This part carries the magnetic flux and the three-phase winding of a 625 kVA, four-pole, 60 Hz alternator, round a rotor 444 mm across and 500 mm long. The flux is about 0.1 Wb a pole, and the winding has two layers at two-thirds pitch. Six steel bars of 20 mm square, 60° apart and with their inner faces 329.9 mm from the axis, tie it into a frame of 700 mm inside diameter, and cooling air has to pass between frame and core. One goes into each of 400 alternators a year.

I start from the flux. Half of each pole's 0.1 Wb returns behind the slots, and 64 mm of iron over 500 mm of length carries it at 0.05 / (0.064 × 0.5) = 1.6 T. That sets the outside at 664 mm and leaves an 18 mm ring for air inside the frame.

The bore of 450 mm gives a 3 mm air gap. There are 48 slots, twelve to a pole, so a two-thirds pitch is a whole eight slots. Each is 14 × 40 mm with a mouth of 4 mm, and the tooth tips hold the copper in.

Alternating flux calls for thin laminations, here M400-50A, notched, pressed together and welded along the back. Six shallow grooves, 20.2 mm wide and about 2 mm deep, seat the frame's bars and fix the core's angle before welding.

The model, in build123d:

```python
"""Stator core."""

from math import sqrt
from build123d import *

def about(middle, size):
    return middle - size / 2, middle + size / 2


X = Vector(1, 0, 0)
Y = Vector(0, 1, 0)
FRAME_D = 716
FRAME_T = 8
CORE_X = (-800, -300)
STATOR_D = 664
STATOR_BORE = 450
CORE_BAR = 20
CORE_BAR_R = sqrt((FRAME_D / 2 - FRAME_T) ** 2 - (CORE_BAR / 2) ** 2) - CORE_BAR
STATOR_SLOTS = (48, 14, 228, 268, 4)
CUT = Mode.SUBTRACT


def oblong(us, vs, radius=0):
    return [(us[0], vs[0], radius), (us[1], vs[0], radius), (us[1], vs[1], radius), (us[0], vs[1], radius)]


def across(axis, at=0):
    """The sketch plane square to an axis. Its points are (y, z) for X, (x, z) for Y and (x, y) for Z."""
    return Plane.YZ.offset(at) if axis == X else Plane.XZ.offset(-at) if axis == Y else Plane.XY.offset(at)


def outline(corners):
    """A polygon; a third number rounds that corner."""
    with BuildSketch() as sketch:
        Polygon(*[corner[:2] for corner in corners], align=None)
        for u, v, radius in (corner for corner in corners if len(corner) > 2 and corner[2]):
            fillet(sketch.vertices().sort_by_distance((u, v, 0))[0], radius)
    return sketch.sketch


def rounds(axis, diameter, span, spots=((0, 0),), bore=0, mode=Mode.ADD):
    with BuildSketch(across(axis, span[0])) as sketch:
        with Locations(*spots):
            Circle(diameter / 2)
            if bore:
                Circle(bore / 2, mode=CUT)
    extrude(sketch.sketch, amount=span[1] - span[0], dir=axis, mode=mode)


def slot_bars(span, count, width, inner, outer, mode=Mode.ADD):
    section = (across(X, span[0]) * outline(oblong((inner, outer), about(0, width)))).face()
    extrude([Rot(360 * i / count, 0, 0) * section for i in range(count)], amount=span[1] - span[0], dir=X, mode=mode)


def slotted_core(span, outside, bore, slots, rotor=False):
    """The tooth tips overhang the copper and keep it in its slot."""
    count, width, inner, outer, mouth = slots
    rounds(X, outside, span, bore=bore)
    slot_bars(span, count, width, inner, outer, CUT)
    slot_bars(span, count, mouth, *((inner, outside / 2 + 1) if rotor else (bore / 2 - 3, outer)), CUT)


with BuildPart() as core:
    slotted_core(CORE_X, STATOR_D, STATOR_BORE, STATOR_SLOTS)
    slot_bars(CORE_X, 6, CORE_BAR + 0.2, CORE_BAR_R, STATOR_D, CUT)

result = core.part
```
